- Turns one steering fin of an underwater vehicle by 25° each way, inside the dry hull.
- Shaft: 5.97 mm, with a flat 1 mm deep over its last 7 mm, which faces the driving gear when the fin is amidships. Datum: the shaft's inner end, z = 0, counted outward.
- Driving gear: brass, module 1, 20 teeth, 20° pressure angle, axis 25 mm away, teeth from z = 7.5 to 11.5.
- A PTFE washer, 12 mm across, bears on this part at z = 12.
- Fixed stop: a 4 mm dowel with 0.4 mm chamfer, square to the shaft, at z = 9.5, on the side away from the driving gear. Its end is 10.74 mm from the shaft's axis. The part must meet it at 30° each way.
- Fin torque: 0.4 N m steady, 1.1 peak. Ratio 1.5 to 1, slowing the fin.
- Needed: four a vehicle, 80 a year.

The ratio and the centre distance give 30 teeth of module 1. The peak of 1.1 N m puts 1,100 / 15 = 73 N on a tooth. Over the 4 mm that mesh, this is 73 / (4 x 0.36) = 51 MPa, light for C45. Steel also runs well on the brass partner, and the hull is dry.

The teeth are 5 mm wide, 0.5 mm more than the partner at each side, so small errors in height do not matter. Below them a hub, 14 mm across and 7 mm long, holds an M3 set screw at half its height, over the shaft's flat.

The fin swings only 25°, so the back of the gear never meshes. It is cut off flat, 8.5 mm from the axis. This flat turns against the dowel's end at 30° and makes the stop without another piece.

The blank is turned and reamed, hobbed on its bore so that the teeth run true, and then cut back.

The part in FreeCAD (millimetres):

```python
"""Follower gear."""

import math
import FreeCAD as App
import Part
from FreeCAD import Vector


def sin(degrees):
    return math.sin(math.radians(degrees))


def cos(degrees):
    return math.cos(math.radians(degrees))


def spaced(count, first=0):
    return [first + 360 * k / count for k in range(count)]


FIN_SHAFT_D = 6
MODULE = 1
FOLLOWER_TEETH = 30
BACKLASH = 0.12
FOLLOWER_HUB_L = 7
FOLLOWER_HUB_D = 14
FOLLOWER_W = 5
FOLLOWER_BACK = 8.5
FOLLOWER_SCREW_Z = 3.5
FOLLOWER_SCREW_D = 3  # tapped: d and depth are those of the thread
FOLLOWER_SCREW_DEPTH = 5.5


def gear_outline(teeth, first=0):
    """Involute teeth, 20 degree pressure angle; one tooth points at the angle first."""
    pitch = MODULE * teeth / 2
    base, root, tip = pitch * cos(20), pitch - 1.25 * MODULE, pitch + MODULE
    involute = lambda r: math.degrees(math.sqrt(max(r / base, 1) ** 2 - 1) - math.acos(min(base / r, 1)))
    half = lambda r: math.degrees((math.pi * MODULE / 2 - BACKLASH) / 2 / pitch) + involute(pitch) - involute(r)
    polar = lambda r, angle: Vector(r * cos(angle), r * sin(angle), 0)
    edges = []
    for middle in spaced(teeth, first):
        at = lambda r, way, turn=0: polar(r, middle + turn + way * half(r))
        edges += [
            Part.LineSegment(at(root, -1), at(base, -1)).toShape(),
            Part.Arc(at(base, -1), at(pitch, -1), at(tip, -1)).toShape(),
            Part.Arc(at(tip, -1), polar(tip, middle), at(tip, 1)).toShape(),
            Part.Arc(at(tip, 1), at(pitch, 1), at(base, 1)).toShape(),
            Part.LineSegment(at(base, 1), at(root, 1)).toShape(),
            Part.Arc(at(root, 1), polar(root, middle + 180 / teeth), at(root, -1, 360 / teeth)).toShape(),
        ]
    return Part.Face(Part.Wire(edges))


height = FOLLOWER_HUB_L + FOLLOWER_W
proud = 1.5

gear = Part.makeCylinder(FOLLOWER_HUB_D / 2, FOLLOWER_HUB_L)
teeth = gear_outline(FOLLOWER_TEETH).translated(Vector(0, 0, FOLLOWER_HUB_L)).extrude(Vector(0, 0, FOLLOWER_W))
gear = gear.fuse(teeth).removeSplitter()

# no teeth where the driving gear never comes
gear = gear.cut(Part.makeBox(20, 40, height + 2, Vector(-FOLLOWER_BACK - 20, -20, -1)))

gear = gear.cut(Part.makeCylinder(FIN_SHAFT_D / 2, height + 2, Vector(0, 0, -1)))
gear = gear.cut(Part.makeCylinder(
    FOLLOWER_SCREW_D / 2,
    FOLLOWER_SCREW_DEPTH + proud,
    Vector(FOLLOWER_HUB_D / 2 + proud, 0, FOLLOWER_SCREW_Z),
    Vector(-1, 0, 0),
))

result = gear
Part.show(result)
```
